- Holds one side of a small forward-looking camera between the two deck plates of a drone.
- Datum: the camera's centre, midway between the plates.
- Camera: 19 mm wide and high, 17 mm deep, 9 g, with an M2 thread in the middle of each side. Its tilt is set at that screw.
- Plates: 3 mm thick, inner faces 30 mm apart, set by standoffs.
- Each plate has a slot 10.1 mm long (fore and aft) and 2.1 mm wide, centred 10.5 mm to the side of the datum, with its corners relieved.
- Nothing may stand proud of the plates' outer faces.
- Rotor vibration at roughly 80 to 130 Hz; any rattle shows in the picture.
- Two per drone, 600 a year. Dew.

A loose camera mount would shake the picture, so the plates themselves grip this part. It is a flat piece of 2 mm 6061-T6, routed and anodised, that fits the slots directly and needs no bracket or screws to the plates.

The body is 24 mm long and 30.08 mm high. The plates stand 30 mm apart, so they nip its shoulders by a nominal 0.08 mm when they are screwed down. Tabs 10 mm long locate it in the slots and end 0.2 mm short of the plates' outer faces.

The nip alone can't be relied on. With ±0.1 mm on the cheek's height and ±0.1 mm on the standoffs, it runs from 0.28 mm of nip to 0.12 mm of play, and a cheek with play rattles. So each tab is also bedded in its slot with a drop of neutral-cure silicone, put in from outside and wiped flush once the top plate is on, but before the relay tray is screwed down 10 mm above it and covers the upper slots. The tray's front screws also clamp the top plate beside the camera, so they are tightened before the silicone sets. A knife frees the cheek for repair.

A round cutter leaves a radius where tab meets shoulder, and that would hold the shoulder off the plate. A 2.4 mm round relief in each of the four corners removes it. One 2.4 mm hole in the middle takes the M2 screw, about which the camera can be tilted before tightening.

The part in build123d (millimetres):

```python
"""Camera cheek, drawn flat: x runs fore and aft, y up. Its origin lies on the camera screw's axis, in the face against the camera, 9.5 mm to the side of the camera's centre."""

from build123d import *

M2_CLEAR = 2.4
THIN_T = 2
STANDOFF_L = 30
CHEEK_L, CHEEK_TAB, TAB_H, RELIEF_D = 24, 10, 2.8, 2.4
CHEEK_H = STANDOFF_L + 0.08


def holes(places, d):
    with Locations(*places):
        Circle(d / 2, mode=Mode.SUBTRACT)


with BuildPart() as cheek:
    with BuildSketch() as plan:
        RectangleRounded(CHEEK_L, CHEEK_H, 2)
        Rectangle(CHEEK_TAB, STANDOFF_L + 2 * TAB_H)  # the tabs are bedded in their slots with silicone
        with GridLocations(CHEEK_TAB + RELIEF_D, CHEEK_H, 2, 2):
            Circle(RELIEF_D / 2, mode=Mode.SUBTRACT)  # lets the shoulders seat
        holes([(0, 0)], M2_CLEAR)
    extrude(amount=THIN_T)

result = cheek.part
```
